Needed: 60,000 a year of the beam that joins both front casters of a 12.8 kg robotic mower to its chassis. Datum: ground under the rear axle; y rearward, z up, mm.

- Pivot: Ø10 pin along y at x 0, z 145.5, with three bushes Ø12 × 15 in a row forward from the chassis boss at y -418. The pin's Ø16 head shuts them in at y -463.2.
- Motion: rocks ±5° on the pin. When the mower is lifted it must droop 7° by its own weight, without sliding along the pin.
- Rock stops: chassis lugs Ø9 at (±45,-412), underside z 151.4.
- Casters: each swivels in two 608 bearings (22 × 7) at (±170,-372), outer faces at z 122 and 160.
- Lift sensing: magnets Ø8 × 10 at (±32,-410), tops at z 147; they must move 5 or more in the droop.
- Load: the whole weight, 126 N, on one caster.
- Mud, water, grass.

With 126 N on one caster the beam rocks against its stop, 45 from the middle. The bending there is 126 × 125 = 15,800 N mm. A channel 24 wide and 25 high, open below and ribbed in a zigzag, sees about 25 MPa in bending. PA6-GF30 carries that with reserve, and moulding forms bearing seats, stops and magnet cups in one piece.

The eye does two jobs. Its bore is round only at a waist, 42 ahead of the boss, and opens upward toward the rear. The beam rocks with the bushes and droops 7° about the waist. The casters lie behind the waist, so their weight pulls the beam down, and the magnets, 50 behind it, drop 6. Two mould slides meet at the waist, so this bore needs no machining.

Pads under the chassis lugs themselves, at y -412, don't hold the rock to 5° with the whole weight on one caster. The lug then presses the beam down with 126 × 170 / 45 = 476 N, 48 behind the waist. That is 22,800 N mm, against at most 126 × 118 = 14,900 from the caster, whose wheel trails 30 behind its swivel. So the beam droops its 7° under the lug and rocks on to about 12°. The pads therefore stand on the beam's front wall, and arms from the chassis lugs reach over the beam to meet them at y -450, 10 behind the waist. The stop then presses with 4,800 N mm, and the caster holds against it with 126 × 58 = 7,300 even when its wheel points forward.

The arms are asked of the chassis's designer; without them the beam has no rock stop. Each runs forward from its lug to y -450, with its underside at the lug's z 151.4 and its top at z 165, and is 18 wide, inward from x 49.5. Over the beam's rear edge it bends with 476 × 30 = 14,300 N mm. Three ribs 4 thick on a floor of 3.2 then see about 35 MPa, which the chassis's PP-GF30 carries. The outer rib runs on down the chassis wall to z 125, behind the beam and clear of the magnet cups.

The swivel bearings press into straight lands, 0.08 tight, behind short lead-ins. The magnet cups open upward and drain through a hole below.

The model, in CadQuery:

```python
"""Front beam."""

import math
import cadquery as cq

DRAFT = 1.0         # degrees, on moulded walls
SLIGHT = 0.5        # in bores
TIGHT = 0.08        # interference of a press fit in plastic


def lean(height, angle=DRAFT):
    return abs(height) * math.tan(math.radians(angle))


def both(half):
    """A whole outline from the corners of its +x half."""
    return [*half, *[(-p[0], *p[1:]) for p in reversed(half) if p[0]]]


def pairs(places):
    """Each place and its twin across the middle."""
    return [(side * p[0], *p[1:]) for p in places for side in ((1, -1) if p[0] else (1,))]


def outline(corners, grow=0.0):
    """A wire through corners (x, y) or (x, y, radius), grown all round by grow."""
    spots = [cq.Vector(c[0], c[1], 0) for c in corners]
    ways = [(b - a) for a, b in zip(spots, spots[1:] + spots[:1])]
    sense = math.copysign(1, sum(p.cross(w).z for p, w in zip(spots, ways)))
    bends = []
    for k, p in enumerate(spots):
        u, v = ways[k - 1].normalized(), ways[k].normalized()
        turn = math.atan2(u.cross(v).z, u.dot(v))
        if abs(turn) < 1e-4:
            continue
        p = p + cq.Vector(u.y + v.y, -u.x - v.x, 0) * (sense * grow / (1 + u.dot(v)))
        slant, r = abs(math.tan(turn / 2)), corners[k][2] if len(corners[k]) > 2 else 0
        if r:
            r = max(min(r, 0.47 * min(ways[k - 1].Length, ways[k].Length) / slant) + grow * sense * math.copysign(1, turn), 0.3)
            middle = p + (v - u).normalized() * (r * (1 / math.cos(turn / 2) - 1))
            bends.append((p - u * (r * slant), middle, p + v * (r * slant)))
        else:
            bends.append((p,))
    edges = []
    for bend, following in zip(bends, bends[1:] + bends[:1]):
        if len(bend) > 1:
            edges.append(cq.Edge.makeThreePointArc(*bend))
        edges.append(cq.Edge.makeLine(bend[-1], following[0]))
    return cq.Wire.assembleEdges(edges)


def stacked(*levels, on=cq.Plane.XY()):
    """A ruled loft through levels (corners, height, grow)."""
    return cq.Solid.makeLoft(
        [outline(corners, grow).moved(cq.Location(on) * cq.Location(cq.Vector(0, 0, z))) for corners, z, grow in levels], True
    )


def block(corners, z0, z1, grow=0.0, draft=DRAFT):
    """An outline drawn out from z0 to z1, narrowing by its draft."""
    return stacked((corners, z0, grow), (corners, z1, grow - lean(z1 - z0, draft)))


def peg(d, z0, z1, draft=DRAFT, at=(0, 0)):
    """A round boss or hole of diameter d at z0, narrowing toward z1."""
    height = abs(z1 - z0)
    seat = cq.Vector(at[0], at[1], z0), cq.Vector(0, 0, math.copysign(1, z1 - z0))
    if draft:
        return cq.Solid.makeCone(d / 2, d / 2 - lean(height, draft), height, *seat)
    return cq.Solid.makeCylinder(d / 2, height, *seat)


def press_seat(d, mouth, floor, at):
    """A straight land at the floor, a lead-in, and a wider way to the mouth."""
    land, lead = (floor + math.copysign(long, mouth - floor) for long in (5.8, 6.1))
    return [peg(d, land, floor, 0, at), peg(d, land, lead, -45, at), peg(d + 0.6, lead, mouth, -DRAFT, at)]


def rib(a, b, thick, z0, z1, draft=0.6):
    """A rib from a to b, thick at its root z0."""
    side = cq.Vector(b[1] - a[1], a[0] - b[0], 0).normalized() * (thick / 2)
    return block([(p[0] + s * side.x, p[1] + s * side.y) for p, s in ((a, 1), (b, 1), (b, -1), (a, -1))], z0, z1, 0, draft)


CASE = 3.2          # thickness of the beam's top and of its stop pads
PIVOT = (0, -418, 145.5)    # the beam's pin leaves its boss here
PIN = 10
DROOP = 7
LIFT_MAGNETS = pairs([(32, -410)])
LONG_MAGNET = (8, 10)
SWIVELS = pairs([(170, -372)])
BEAM = both([(0, -421), (72, -421, 30), (162, -362), (174, -382), (79, -445, 54), (0, -445)])
BEAM_Z, BEAM_TOP, SWIVEL_TOP = 122, 147, 160
BEAM_BUSHES, BEAM_BUSH = 3, (12, PIN + 0.08, 15)      # the beam rocks on the pin with its bushes, and droops on them
BEAM_HUB = BEAM_BUSHES * BEAM_BUSH[2]
WAIST = BEAM_HUB - 3    # so far ahead of the boss the eye's bore is narrowest, and the beam droops about this place
HUB_PLANE = cq.Plane(PIVOT, (1, 0, 0), (0, -1, 0))
BEARING_608 = (8, 12.5, 22, 7)      # bore, inner ring, outside, width


def beam_slot(ahead):
    """The eye's bore so far ahead of the boss: it opens upward behind the waist, and downward before it."""
    rise = math.copysign(lean(WAIST - ahead, DROOP), WAIST - ahead)
    wide = BEAM_BUSH[0] + 0.2
    return (
        cq.Workplane(HUB_PLANE)
        .workplane(offset=ahead)
        .center(0, rise / 2)
        .slot2D(abs(rise) + 0.1 + wide, wide, 90)
        .val()
    )


def beam_eye():
    """Its wall follows the bore; its ends lean back where they swing toward the boss and the pin's head."""
    _, y, z = PIVOT
    rise, rear, front = lean(WAIST, DROOP), y - 0.2, y - BEAM_HUB
    wall = lambda high: both([(4, -9.2, 3), (9.2, -4, 3), (9.35, 0), (9.1, high + 4, 3), (4, high + 9.2, 3)])
    ends = [(rear, z - 20), (rear, z + rise / 2), (rear - lean(20 - rise / 2, DROOP), z + 20), (front, z + 20), (front, z), (front + lean(20, DROOP), z - 20)]
    return (
        cq.Workplane("YZ")
        .polyline(ends)
        .close()
        .extrude(10, both=True)
        .intersect(stacked((wall(rise), 0, 0), (wall(0), BEAM_HUB + 1, 0), on=HUB_PLANE))
    )


z = PIVOT[2]
_, _, seat, wide = BEARING_608
magnet_z = BEAM_TOP - LONG_MAGNET[1]

beam = (
    cq.Workplane(obj=block(BEAM, z, BEAM_TOP))
    .union(block(BEAM, z, BEAM_Z))
    .cut(block(BEAM, BEAM_Z, BEAM_TOP - CASE, -2.4))
)

zigzag = [(12, -422.5), (34, -443.5), (56, -422.5), (79, -442), (92, -410.5), (119, -416), (125, -388.5), (150, -395.5)]
ribs = [rib((s * a[0], a[1]), (s * b[0], b[1]), 2.2, BEAM_TOP - 2, BEAM_Z + 3) for s in (1, -1) for a, b in zip(zigzag, zigzag[1:])]
beam = beam.union(cq.Workplane().newObject(ribs)).union(beam_eye())

# meet the chassis's arms at the ends of the rock, close behind the waist
pads = (
    cq.Workplane("XY", origin=(0, 0, BEAM_TOP - CASE))
    .pushPoints(pairs([(45, -448)]))
    .rect(14, 10)
    .extrude(CASE)
    .edges("|Z")
    .fillet(2)
)
beam = beam.union(pads)
for x in (41, 49, -41, -49):
    gusset = (
        cq.Workplane("YZ", origin=(x, 0, 0))
        .polyline([(-444, BEAM_TOP - 1), (-452, BEAM_TOP - 1), (-452, BEAM_TOP - 5), (-444, BEAM_Z + 2)])
        .close()
        .extrude(4, both=True)
        .intersect(rib((x, -443), (x, -453), 2.2, BEAM_TOP - 1, BEAM_Z))
    )
    beam = beam.union(gusset)

bosses = [peg(seat + 6.4, z, end, DRAFT, p) for p in SWIVELS for end in (BEAM_Z, SWIVEL_TOP)]
beam = beam.union(cq.Workplane().newObject(bosses))
for p in SWIVELS:
    for hole in (
        *press_seat(seat - TIGHT, BEAM_Z, BEAM_Z + wide, p),
        *press_seat(seat - TIGHT, SWIVEL_TOP, SWIVEL_TOP - wide, p),
        peg(seat - 1.3, BEAM_Z, SWIVEL_TOP, 0.8, p),
    ):
        beam = beam.cut(hole)

beam = beam.cut(cq.Solid.makeLoft([beam_slot(ahead) for ahead in (0, WAIST, BEAM_HUB)], True))

for p in LIFT_MAGNETS:      # open cups, which drain
    beam = (
        beam.union(peg(13, z, BEAM_TOP, DRAFT, p))
        .union(peg(13, z, magnet_z - 2.4, DRAFT, p))
        .union(rib((p[0], p[1] - 5), (p[0], p[1] - 12), 2.6, BEAM_TOP, magnet_z - 2.4))
        .cut(peg(LONG_MAGNET[0] + 0.1, magnet_z, BEAM_TOP, -SLIGHT, p))
        .cut(peg(3, magnet_z, magnet_z - 3, 0, p))
    )

result = beam
```
